A chiller's condenser is a stack of fins on copper tubes that run from side to side. This plate carries the tubes' left ends and closes that side of the air duct. Sizes in mm from the bench under the middle of the front: x right, y back, z up.
- The fins start at x = -89. The tubes' bends reach x = -116; the cabinet wall is at x = -121.
- 30 tubes of 9.52 are pushed through, then expanded to 9.9. Rows at y = 52.3, 80 and 107.7, ten each at 32 pitch, from z = 59 in the outer rows and z = 75 in the middle one.
- M4 screws at x = -102: through the bulkhead (rear face y = 33.2) and the fan wall (front face y = 150) at z = 70, 200, 330; through the base (top z = 24) at y = 68 and 112.
- The duct's top is at z = 374.
- Behind the bulkhead, the base's turned-up front edge reaches y = 35.2 and z = 44, and other fasteners at the bulkhead come in to x = -110. A cabinet foot's nut and screw stand up through the base at x = -106, y = 135, 8.7 across and up to z = 27.
- It carries about 40 N.
- 1,500 a year.

One folded plate can be tube sheet, duct wall and post at once. I punch it from 1.2 mm galvanised DX51D, 116.8 mm deep so that it just fills the space between bulkhead and fan wall, and 350 mm high.

The tube holes are 9.85 mm. A 9.52 mm tube slides in with 0.33 mm to spare, which matters when thirty must line up, and grips once it is expanded to 9.9 mm. At least 22 mm of metal stays between neighbouring holes.

The flanges turn outwards, because fins fill the other side. They are 19 mm wide: two uprights 300 mm long and a foot of 72 mm. Their backs cannot be reached with a spanner after assembly, so each screw meets a clinch nut in a 5.4 mm hole.

CAD program (build123d, mm):

```python
"""Left end plate."""

from math import radians, sin
from build123d import *

X, Y, Z = Vector(1, 0, 0), Vector(0, 1, 0), Vector(0, 0, 1)
CUT = Mode.SUBTRACT
BOTH = (-1, 1)
D = 592
FLOOR = 22
T, T_HEAVY = 1.2, 2  # sheet; each inside bend radius is one thickness
NUT_HOLE = 5.4
BULKHEAD_Y = 32
CASE_Y, REAR_Y = BULKHEAD_Y - T, D - T - 0.8  # 0.8 at the back leaves room for the cabinet's powder coats
ROOM_Y0, ROOM_Y1, BASE_Z = BULKHEAD_Y + T, REAR_Y - T, FLOOR + T_HEAVY
AIR_Z = 211
STUD_X = 114
TUBE_HOLE = 9.85
TUBE_PITCH, TUBES, ROWS = 32, 10, 3
FIN_PITCH = 2
FINS = 85
COIL_X, COIL_Y, COIL_W = -5, 80, FINS * FIN_PITCH
SHROUD_Y = 150
SHROUD_Z1 = 374
SHROUD_W = COIL_W + 38
FAN = Vector(COIL_X, SHROUD_Y + T, 180)
FAN_HOLES = 152
CLIP_ARM = 9
FEED_TEE = Vector(-30, 502, 350)
YOKE = 15
ACCUMULATOR = Vector(-22, 553, 302)
ACCUMULATOR_D = 52
EVAPORATOR = Vector(30, 433, 371)
EVAPORATOR_SIZE = (74, 156, 55)
DECK_Z = 276
FOAM = 6
TANK, TANK_SIZE = Vector(17.5, 297, DECK_Z + FOAM), (136, 152, 156)
PUMP = Vector(-26, 290, 126)


def at(point, axis=Z, across=None):
    return Plane(Vector(point), x_dir=across, z_dir=axis).location


def pattern(place, dx, dy, nx=2, ny=2):
    return [place * spot for spot in GridLocations(dx, dy, nx, ny).local_locations]


def behind(screws, grip=2 * T, side=0):
    """The seats of the clinch nuts that take these screws, or those of one side."""
    return [place * at(Z * -grip, -Z) for place in screws if place.position.X * side >= 0]


BULKHEAD_SCREWS = [at((s * 65, BULKHEAD_Y, 35), -Y) for s in BOTH]
REAR_SCREWS = [at((s * 85, REAR_Y, 35), Y) for s in BOTH]
COIL_SCREW_X = [COIL_X + s * (COIL_W / 2 + 12) for s in BOTH]
COIL_FRONT, COIL_REAR = ([at((x, y, z), way) for z in (70, 200, 330) for x in COIL_SCREW_X] for y, way in ((BULKHEAD_Y, -Y), (FAN.Y, Y)))
COIL_FOOT = [at((x, y, FLOOR), -Z) for x in COIL_SCREW_X for y in (68, 112)]
SIDE_FRONT, SIDE_REAR = ([at((s * STUD_X, y, z), way) for s in BOTH for z in (58, 250, top)] for y, way, top in ((CASE_Y, -Y, 345), (D, Y, 440)))
COVER_SCREWS = [at((s * 70, REAR_Y + T, 469), Y) for s in BOTH]
DECK_FRONT, DECK_REAR = ([at((x, y, DECK_Z + 10), Y) for x in (-60, 50)] for y in (FAN.Y + T, REAR_Y))
FAN_SCREWS = pattern(at(FAN + Y * 5, Y), FAN_HOLES, FAN_HOLES)
HOLD_DOWNS = [at((0, TANK.Y + s * (TANK_SIZE[1] / 2 + FOAM), DECK_Z), Z, Y * s) for s in BOTH]
HOLD_DOWN_HOLES = pattern(at((11, 0, T)), 0, 24, 1)
HOLD_DOWN_SCREWS = [place * hole for place in HOLD_DOWNS for hole in HOLD_DOWN_HOLES]
BRACKET_X, VALVE_PLATE = EVAPORATOR.X + EVAPORATOR_SIZE[2] + FOAM + T_HEAVY, FEED_TEE.Y + YOKE
BRACKET_SCREWS = pattern(at((BRACKET_X - 15, EVAPORATOR.Y, DECK_Z - T), -Z, Y), 44, 0, 2, 1)
VALVE_FEET = pattern(at((FEED_TEE.X, VALVE_PLATE + 15, DECK_Z + T_HEAVY)), 96, 0, 2, 1)
ACCUMULATOR_CLIP = at((ACCUMULATOR.X - ACCUMULATOR_D / 2 - FOAM - CLIP_ARM, VALVE_PLATE + T_HEAVY, 340), Y, X)
PUMP_FEET = pattern(at((PUMP.X, PUMP.Y, BASE_Z + T_HEAVY)), 138, 80)
NUTS = {
    "Base": behind(BULKHEAD_SCREWS + REAR_SCREWS, T + T_HEAVY) + behind(PUMP_FEET, 2 * T_HEAVY),
    "Bulkhead": behind(SIDE_FRONT),
    "Rear panel": behind(SIDE_REAR, D - ROOM_Y1) + behind(COVER_SCREWS),
    "Fan shroud": behind(FAN_SCREWS, 5 + T) + behind(DECK_FRONT),
    "Deck": behind(DECK_REAR + HOLD_DOWN_SCREWS) + behind(VALVE_FEET, T + T_HEAVY),
    "Evaporator bracket": behind(BRACKET_SCREWS, T + T_HEAVY),
    "Valve bracket": behind([ACCUMULATOR_CLIP], T_HEAVY),
    **{f"{hand} end plate": behind(COIL_FRONT + COIL_REAR, side=s) + behind(COIL_FOOT, T + T_HEAVY, s) for hand, s in (("Left", -1), ("Right", 1))},
}


def coil(row, k, x=0):
    """The axis of tube k, counted from below, in a row of the staggered condenser."""
    return Vector(x, COIL_Y + (row - 1) * TUBE_PITCH * sin(radians(60)), AIR_Z + (k + row % 2 / 2 - TUBES / 2 + 0.25) * TUBE_PITCH)


COIL_HOLES = [coil(row, k) for row in range(ROWS) for k in range(TUBES)]


def block(xs, ys, zs, mode=Mode.ADD):
    with Locations([tuple(sum(span) / 2 for span in (xs, ys, zs))]):
        Box(*(abs(b - a) for a, b in (xs, ys, zs)), mode=mode)


def holes(places, d):
    with Locations(*places):
        Cylinder(d / 2, 12, mode=CUT)


def tray(w, h, t=T, **flanges):
    """A sheet w x h outside, with flanges (height, length) folded up at the named sides."""
    r = 2 * t
    xs = (-w / 2 + r * ("left" in flanges), w / 2 - r * ("right" in flanges))
    ys = (-h / 2 + r * ("bottom" in flanges), h / 2 - r * ("top" in flanges))
    sides = {"right": (0, w, ys), "top": (90, h, xs), "left": (180, w, ys), "bottom": (270, h, xs)}
    with BuildPart() as sheet:
        block(xs, ys, (0, t))
        for side, (height, length) in flanges.items():
            angle, size, (a, b) = sides[side]
            plane = Plane.XZ.rotated((0, 0, angle))
            with BuildSketch(plane), Locations((size / 2 - r, r)):
                Circle(r)
                Circle(t, mode=CUT)
                Rectangle(r, r, align=(Align.MIN, Align.MAX), mode=Mode.INTERSECT)
            extrude(amount=min(length, b - a) / 2, both=True)
            with BuildSketch(plane), Locations((size / 2, r)):
                Rectangle(t, height - r, align=(Align.MAX, Align.MIN))
            extrude(amount=length / 2, both=True)
    return sheet.part


side = -1
nuts = NUTS["Left end plate"]

depth, height = SHROUD_Y - ROOM_Y0, SHROUD_Z1 - BASE_Z
x, upright = COIL_X + side * COIL_W / 2, ((SHROUD_W - COIL_W) / 2, 300)
with BuildPart() as plate:
    add(at((x, ROOM_Y0 + depth / 2, BASE_Z + height / 2), X * side, Y * side)
        * tray(depth, height, left=upright, right=upright, bottom=(upright[0], 72)))
    holes([at(p + X * x, X) for p in COIL_HOLES], TUBE_HOLE)
    holes(nuts, NUT_HOLE)

result = plate.part
```
